Please design the nut that turns a motor screw's rotation into piston travel in a hand-held pipette. 3,000 a year.

The screw is stainless, M3 × 0.5, greased. The nut sits in a PEI cup on the piston plate. With the cup's inner floor as zero and up positive, the cup has a hexagonal room above the floor, 5.6 mm across flats, and a round hole of 4.56 mm below it, 2.5 mm long and open underneath. The nut goes in from above. A spring, 5.2 mm outside and 4.0 inside, stands on it with its lower end at +1.0 and presses down with 10 N; it preloads a second nut further up.

In use the nut lifts the plate against 7 N of drag and pushes it down with 27 N to eject tips. A stalled motor can make that 57 N either way, with 18 N mm of torque. The nut must not turn or shift in the cup.

The larger working load is downwards, so the nut gets a flange that bears on the cup's floor. The lift is only 7 N in normal use and is left to a press fit.

I turn it from C360 brass, which runs well on a greased stainless screw and needs one chucking. The flange is Ø5.4 and 1 mm thick: it fits the hexagonal room and brings the spring's seat to +1.0. The shank is Ø4.6, an interference of 0.04 mm in the 4.56 hole, with a 0.3 mm chamfer to start it. The stall torque of 18 N mm is about 8 N at the shank's surface. Stall pull-out against the upper stop should be tried on samples.

Total length is 5 mm, so ten threads share the load and wear slowly. The shank extends 1.5 mm below the cup, where there is free room.

CAD program (OpenSCAD, mm):

```openscad
// Lead nut, upright as in the cup. z = 0 is the flange's top, 1 mm above the cup's inner floor.

$fn = 96;

LEAD_D = 3;
NUT_D = 4.6;
NUT = 5;
NUT_FLANGE_D = 5.4;
NUT_FLANGE = 1;

bore = LEAD_D / 2;
r = NUT_D / 2;
flange = NUT_FLANGE_D / 2;

// A solid of revolution about z from [radius, z] corners.
module turned(profile) {
    rotate_extrude()
        polygon(profile);
}

turned([
    [bore, -NUT],
    [r - 0.3, -NUT],
    [r, 0.3 - NUT],
    [r, -NUT_FLANGE],
    [flange, -NUT_FLANGE],
    [flange, 0],
    [bore, 0]
]);
```
